Pressed by a child's finger, this button on top of a toy robot's helmet travels 4 mm and drives a steel pin, 3 mm across and 30 long, whose top stands at z = 86.4 above the soles on the axis x = y = 0. It moves in a shield-shaped opening about 21 mm wide and 28 long that points forward, in a crown that peaks at z = 85.9 and has ledges beside the opening with undersides at 81.7. Below, a pin guide stops it with a ring 6 mm outside and 4.1 inside at z = 77.2, from which arms 1.8 wide run left, right and to the rear. A spring returns it with 4 to 6.4 N; it must take 110 N in the middle, off-centre presses on the nose and a 90 N pull, and 200,000 are needed a year.

Because the opening is a shield, the button can't turn, and it needs no other key. It is moulded in ABS, coloured right through, so wear doesn't show.

A central boss, 5.6 mm across, grips the pin in a 2.96 mm bore. The boss's end is also the stop: 110 N on a ring of about 12 mm² gives 9 MPa. The rest is hollow under a dished top about 1.2 mm thick, and two crossed 1 mm ribs carry a push on the nose to the boss.

Four ears at the lower edge, 1.1 mm thick, catch under the crown's ledges and keep the button in; the 90 N pull on them needs a test. They sit 0.3 mm below the ledges at rest, so the spring seats the mechanism and not the ears. Three notches, 2.6 mm wide, let the button sink over the guide's arms. All of this draws along z, so the mould is a plain two-part tool.

CAD program (CadQuery, mm):

```python
"""Crest."""

import math
import cadquery as cq

DRAFT = 0.6
THIN = 1.2  # inner mouldings
HELMET_SHIFT = 0.8
CROWN_Z, CROWN_R = 85.9, 40
CREST_FOOT = [(0.5, -17.6), (3.4, -15.2), (9.6, -5), (10.4, 0), (9.6, 5), (5, 10)]
CREST_HEAD = [(0.4, -15), (2.6, -13.2), (8, -4.5), (8.7, 0), (8, 4.5), (4.2, 8.3)]
CREST_Z, CREST_TOP, CREST_ARC = 80.3, 87.9, 41
CREST_RIM = 0.84
CREST_DISH = 0.5
CREST_EAR, CREST_NOTCH = (11, 7.6, 1.1), 2.6  # reach, width, height; the notches for the ramp collar's arms
CREST_BOSS_D, CREST_BOSS_Z, CREST_RIB = 5.6, 81.2, 1
PRESS = 0.04  # of the plunger in the crest's boss
LUG_Z = 55.5
ROTOR_PIVOT = (1.4, 0.9)
PLUNGER_D = 3
PLUNGER_LONG = 30
PLUNGER_Z = LUG_Z + ROTOR_PIVOT[1]


def tan(degrees):
    return math.tan(math.radians(degrees))


def peg(d, z0, z1):
    """A round boss along z, d across at z0, that widens by its draft toward z1."""
    height = z1 - z0
    cone = cq.Solid.makeCone(d / 2, d / 2 + height * tan(DRAFT), height, cq.Vector(0, 0, z0))
    return cq.Workplane(obj=cone)


def block(x, y, z):
    """A box over three spans that widens by its draft from the first end of the z span to the second."""
    wide, deep, rise = x[1] - x[0], y[1] - y[0], z[1] - z[0]
    more = abs(rise) * tan(DRAFT)
    return (
        cq.Workplane("XY", origin=(sum(x) / 2, sum(y) / 2, z[0]))
        .rect(wide, deep)
        .workplane(offset=rise)
        .rect(wide + 2 * more, deep + 2 * more)
        .loft(ruled=True)
    )


def crest_plan(points, size=1):
    return [(s * x * size, y * size) for s in (1, -1) for x, y in points[::s]]


def crest_arc(lower):
    """All that lies under the crest's arched top, lowered so far."""
    z = CREST_TOP - CREST_ARC
    side = cq.Plane(origin=(-20, -1, z), xDir=(0, 0, -1), normal=(1, 0, 0))
    return cq.Workplane(side).circle(CREST_ARC - lower).extrude(40)


def ring(plan, z):
    return cq.Wire.makePolygon([cq.Vector(x, y, z(x, y)) for x, y in plan], close=True)


def crown(x, y):
    return CROWN_Z - CROWN_R + math.sqrt(CROWN_R ** 2 - x * x - (abs(y) + HELMET_SHIFT) ** 2)


bottom, top = (lambda x, y: CREST_Z), (lambda x, y: CREST_TOP + 0.3)
notch, r, seat = CREST_BOSS_Z + 0.4, (PLUNGER_D - PRESS) / 2, PLUNGER_Z + PLUNGER_LONG

room = cq.Workplane(
    obj=cq.Solid.makeLoft(
        [ring(crest_plan(CREST_FOOT, 0.87), lambda x, y: CREST_Z - 1), ring(crest_plan(CREST_HEAD, 0.9), top)],
        True,
    )
).intersect(crest_arc(CREST_DISH + THIN))
for x, y in ((20, CREST_RIB / 2), (CREST_RIB / 2, 20)):  # ribs carry a push on the nose to the boss
    room = room.cut(block((-x, x), (-y, y), (notch + 0.3, CREST_TOP)))
room = room.cut(peg(CREST_BOSS_D, CREST_BOSS_Z, CREST_TOP))

dish = (
    cq.Workplane("XY", origin=(0, 0, CREST_Z))
    .polyline(crest_plan(CREST_HEAD, CREST_RIM))
    .close()
    .extrude(CROWN_Z + 5 - CREST_Z)
    .cut(crest_arc(CREST_DISH))
)
ears = cq.Workplane("XY", origin=(0, 0, CREST_Z)).box(
    2 * CREST_EAR[0], CREST_EAR[1], CREST_EAR[2], centered=(True, True, False)
)
crest = (
    cq.Workplane(
        obj=cq.Solid.makeLoft(
            [
                ring(crest_plan(CREST_FOOT, 1.003), bottom),
                ring(crest_plan(CREST_FOOT, 0.997), crown),
                ring(crest_plan(CREST_HEAD), top),
            ],
            True,
        )
    )
    .intersect(crest_arc(0))
    .cut(dish)
    .union(ears)
    .cut(room)
)

arm = block((-CREST_NOTCH / 2, CREST_NOTCH / 2), (CREST_BOSS_D, 20), (notch, CREST_Z - 1))
for a in (-90, 0, 90):
    crest = crest.cut(arm.rotate((0, 0, 0), (0, 0, 1), a))

bore = (
    cq.Workplane("XZ")
    .polyline(
        [
            (0, CREST_BOSS_Z - 0.1),
            (r + 0.4, CREST_BOSS_Z - 0.1),
            (r, CREST_BOSS_Z + 0.3),
            (r, seat),
            (0, seat),
        ]
    )
    .close()
    .revolve(360, (0, 0, 0), (0, 1, 0))
)

result = crest.cut(bore)
```
